To draw a stroke patient's thumb away from the palm, a rehabilitation glove has a pack of springs at 0.19 mm pitch from the back of the hand to the thumb; five of its six are this one, so 250 a year. The datum is the centre of a guide on the hand, on its floor, X towards the thumb and Z up. The guide is 8.6 mm wide at its waist and lets the pack slide 22 mm towards the thumb and swivel 20 degrees each way; the tail must not leave it. At the other end the pack turns on a 4 mm bush, 64.3 mm ahead, 8.4 mm to the right and 1.2 mm up, where the seat is tilted 26.5 degrees down. The pack gives 0.03 N m at rest and up to 0.11 N m with the thumb across the palm, for 100,000 movements on sweaty skin.

A long preload and a long travel ask for thin springs, so this is full-hard 301 stainless strip of 0.15 mm, which also resists sweat. Its curved outline is unrolled and cut by laser. The edges are then polished, and the leaf is bent and stress-relieved before it gets its PTFE film. It bears at most 730 MPa. Even a swing from nothing to that stays inside the Goodman line of a leaf so treated (540 and 1300 MPa): 365 / 540 + 365 / 1300 = 0.96. Raw laser edges would use up that small margin.

The strip is 7.5 mm wide. Seen from above it runs straight through the guide, then curves aside at a radius of 100 mm to reach the bush 8.4 mm off the line. A 4.3 mm eye turns there with 0.3 mm of play.

Seen from the side it must come down on a seat tilted by 26.5 degrees. It therefore rises by 18 degrees ahead of the guide, arches over by 24 degrees and folds down by another 21 just before the bush. The first two bends have radii of 37.5 and 45 mm, to spread the curvature over the free span; the fold is 8 mm.

The model shows the leaf as it sits with the thumb at rest. Bent to that shape it would not lift there at all. So the free leaf must be bent to rise by 32 degrees, 14 more than drawn, and to arch over by only 16, which is 8 fewer.

The tail runs 44 mm behind the guide's centre, so 22 mm are left there after the full slide. Its end curls up by 6 mm.

The model, in build123d:

```python
"""Cross leaf, as it sits with the thumb at rest. The origin is 2.2 mm above the guide's floor, over its centre."""

import math
from collections import namedtuple
from build123d import *

BUSH_D = 4
BUSH_L = 2
BUSH_FOOT = 0.5
BUSH_EYE = BUSH_D + 0.3
LEAF_W = 7.5
LEAF_T = 0.25  # a default that this leaf doesn't use
FILM = 0.04  # room between two leaves; bare steel would bind in the short guides, so each carries a clear PTFE film
Pack = namedtuple("Pack", "count thick")
PACKS = KNUCKLE_PACK, FINGER_PACK, THUMB_PACK, CROSS_PACK = [Pack(count, 0.15) for count in (8, 7, 5, 6)]  # thin leaves bear a long preload; fewer of them lift less
KNUCKLE_H, FINGER_H, THUMB_H, CROSS_H = (pack.count * (pack.thick + FILM) - FILM for pack in PACKS)
SLIDE_PLAY = 0.3
BEND_R, FOLD, TIP_R = 15, 4, 1.5  # FOLD: the tightest inner radius, in thicknesses
LIP_L, LIP_ANGLE = 2, 70  # turned-up end of the pack's top leaf; this one has none
TONGUE_H = 0.8
Post = namedtuple("Post", "column fork gap base screws")
WIDE = Post(11.4, 12, 5.8, 23, 8.4)
SLIDING_KNUCKLE, SLIDING_ROOT, SLIDING_FINGER, SLIDING_CROSS = (TONGUE_H + leaves + SLIDE_PLAY for leaves in (KNUCKLE_H, LEAF_T, FINGER_H, CROSS_H))
THUMB_POST = Pos(64.5, 0, -0.5) * Rot(0, 26.5, 0)  # the tilted seat at the thumb, from the origin
CROSS_TAIL, CROSS_RISE, CROSS_STRAIGHT, CROSS_ARCH, CROSS_CURVE = 44, 6, 20, (39, 4), (24, 100)
CROSS_FOLD, CROSS_END, CROSS_FOLD_R = -6.5, 4, 8  # along the thumb post


def corner(before, at, after, radius):
    """Start, middle and end of the arc that rounds a corner."""
    back, ahead = (before - at).normalized(), (after - at).normalized()
    half = math.radians(back.get_angle(ahead)) / 2
    return at + back * radius / math.tan(half), at + (back + ahead).normalized() * radius * (1 / math.sin(half) - 1), at + ahead * radius / math.tan(half)


def rounded(corners, closed=True):
    """A wire through corners (x, y, radius)."""
    points = [Vector(c[0], c[1]) for c in corners]
    arcs = [corner(points[i - 1], p, points[(i + 1) % len(points)], c[2]) if c[2] else (p, p, p) for i, (p, c) in enumerate(zip(points, corners))]
    edges = []
    for i, arc in enumerate(arcs):
        if corners[i][2]:
            edges.append(Edge.make_three_point_arc(*arc))
        if closed or i + 1 < len(arcs):
            edges.append(Edge.make_line(arc[2], arcs[(i + 1) % len(arcs)][0]))
    return Wire(edges)


def outline(corners, plane=Plane.XY):
    area = sum(a[0] * b[1] - a[1] * b[0] for a, b in zip(corners, [*corners[1:], corners[0]]))
    return plane * Face(rounded(corners if area > 0 else corners[::-1]))


def spot(place, x=0, y=0, z=0):
    return (place * Pos(x, y, z)).position


def way(place, x=0, y=0, z=0):
    return spot(place, x, y, z) - place.position


def side_view(place, x=0, z=0):
    p = spot(place, x, 0, z)
    return p.X, p.Z


Strip = namedtuple("Strip", "start steps width thick tips", defaults=[(0, 0)])


def bent(place, angle, radius, skew, share=1):
    """The strip's frame after a share of a bend of that middle radius."""
    side, turn = math.copysign(1, angle), abs(angle) * share
    drift = -radius * math.radians(turn) * math.tan(math.radians(skew))
    return place * Rot(0, 0, skew) * Pos(0, drift, side * radius) * Rot(0, -side * turn, 0) * Pos(0, 0, -side * radius) * Rot(0, 0, -skew)


def flats(strip):
    """The frame at the start of each straight run."""
    places = [strip.start]
    for run, angle, radius, skew in strip.steps[:-1]:
        places.append(bent(places[-1] * Pos(run, 0, 0), angle, radius + strip.thick / 2, skew))
    return places


def routed(corners, width=LEAF_W, thick=LEAF_T, place=Location()):
    """The strip whose middle runs through corners (x, z, middle radius)."""
    legs = [(b[0] - a[0], b[1] - a[1]) for a, b in zip(corners, corners[1:])]
    slopes = [math.degrees(math.atan2(z, x)) for x, z in legs]
    angles = [(b - a + 180) % 360 - 180 for a, b in zip(slopes, slopes[1:])] + [0]
    taken = [0] + [c[2] * math.tan(math.radians(abs(a)) / 2) for c, a in zip(corners[1:], angles)]
    steps = [(math.hypot(*leg) - taken[i] - taken[i + 1], angles[i], corners[i + 1][2] - thick / 2, 0) for i, leg in enumerate(legs)]
    return Strip(place * Pos(corners[0][0], 0, corners[0][1]) * Rot(0, -slopes[0], 0), steps, width, thick)


def reverse(strip):
    """The same strip, from its other end."""
    runs, bends = [s[0] for s in strip.steps][::-1], [s[1:] for s in strip.steps[:-1]][::-1] + [(0, 0, 0)]
    return strip._replace(start=flats(strip)[-1] * Pos(runs[0], 0, 0) * Rot(0, 0, 180), steps=[(r, *b) for r, b in zip(runs, bends)], tips=strip.tips[::-1])


def lengthened(strip, steps):
    """The strip with further steps; their first run adds to its last."""
    return strip._replace(steps=[*strip.steps[:-1], (strip.steps[-1][0] + steps[0][0], *steps[0][1:]), *steps[1:]])


def lay(strip):
    """Adds a strip to the piece, run by run and bend by bend."""
    half, before = strip.width / 2, 0
    for i, (place, (run, angle, radius, skew)) in enumerate(zip(flats(strip), strip.steps)):
        lean, first, last = half * math.tan(math.radians(skew)), strip.tips[0] * (i == 0), strip.tips[1] * (not angle)
        straight = ((before, -half, first), (run + lean, -half, last), (run - lean, half, last), (-before, half, first))
        extrude(outline(straight, Plane(place * Pos(0, 0, -strip.thick / 2))), strip.thick, dir=way(place, z=1))
        end, middle, before = place * Pos(run, 0, 0), radius + strip.thick / 2, lean
        section = Rot(0, 0, skew) * Face.make_rect(strip.width / math.cos(math.radians(skew)), strip.thick, Plane.YZ)
        if angle and skew:
            loft([bent(end, angle, middle, skew, k / 6) * section for k in range(7)])
        elif angle:
            revolve(end * section, Axis(spot(end, z=math.copysign(middle, angle)), way(end, y=-math.copysign(1, angle))), abs(angle))


def layer(post, depth, thick=LEAF_T):
    """The middle of a leaf whose underside lies so deep below a post."""
    return post * Pos(0, 0, thick / 2 - depth)


def cross_leaf(lipped=False):
    """The course of the pack's lowest leaf, seen from the side; its outline curves to the bush."""
    thick = CROSS_PACK.thick
    first, second = layer(Location(), SLIDING_CROSS, thick), layer(THUMB_POST, BUSH_FOOT, thick)
    tail = first * Pos(-CROSS_TAIL / 2, 0, 0) * Rot(0, math.degrees(CROSS_RISE / (CROSS_TAIL / 2)), 0)
    run = routed([(*side_view(tail, -CROSS_TAIL / 2), 0), (*side_view(tail), 4 * BEND_R), (*side_view(first, CROSS_STRAIGHT), 2.5 * BEND_R),
                  (*CROSS_ARCH, 3 * BEND_R), (*side_view(second, CROSS_FOLD), CROSS_FOLD_R), (*side_view(second, CROSS_END), 0)], thick=thick)
    return reverse(lengthened(reverse(run), ((0, LIP_ANGLE, 2 * FOLD * thick, 0), (LIP_L, 0, 0, 0)))) if lipped else run


def cross_plan():
    """Corners (x, y, radius) of the cross leaf's middle line, seen from above."""
    fold = spot(THUMB_POST, CROSS_FOLD).X
    return (-2 * CROSS_TAIL, 0, 0), (CROSS_CURVE[0], 0, CROSS_CURVE[1]), (fold, -WIDE.screws, LEAF_W / 2 + 1), (2 * fold, -WIDE.screws, 0)


def bush_foot(post):
    return post * Pos(0, -WIDE.screws, -BUSH_FOOT)


strip = cross_leaf()

with BuildPart() as leaf:
    lay(strip._replace(width=4 * LEAF_W))
    extrude(Face(rounded(cross_plan(), closed=False).offset_2d(LEAF_W / 2)), CROSS_TAIL, both=True, mode=Mode.INTERSECT)
    corners = leaf.edges().filter_by(lambda edge: abs(edge.length - strip.thick) < 0.001).sort_by(Axis.X)
    fillet(corners[:2] + corners[-2:], TIP_R)
    with Locations(bush_foot(THUMB_POST)):
        Cylinder(BUSH_EYE / 2, BUSH_L, mode=Mode.SUBTRACT)

result = leaf.part
```
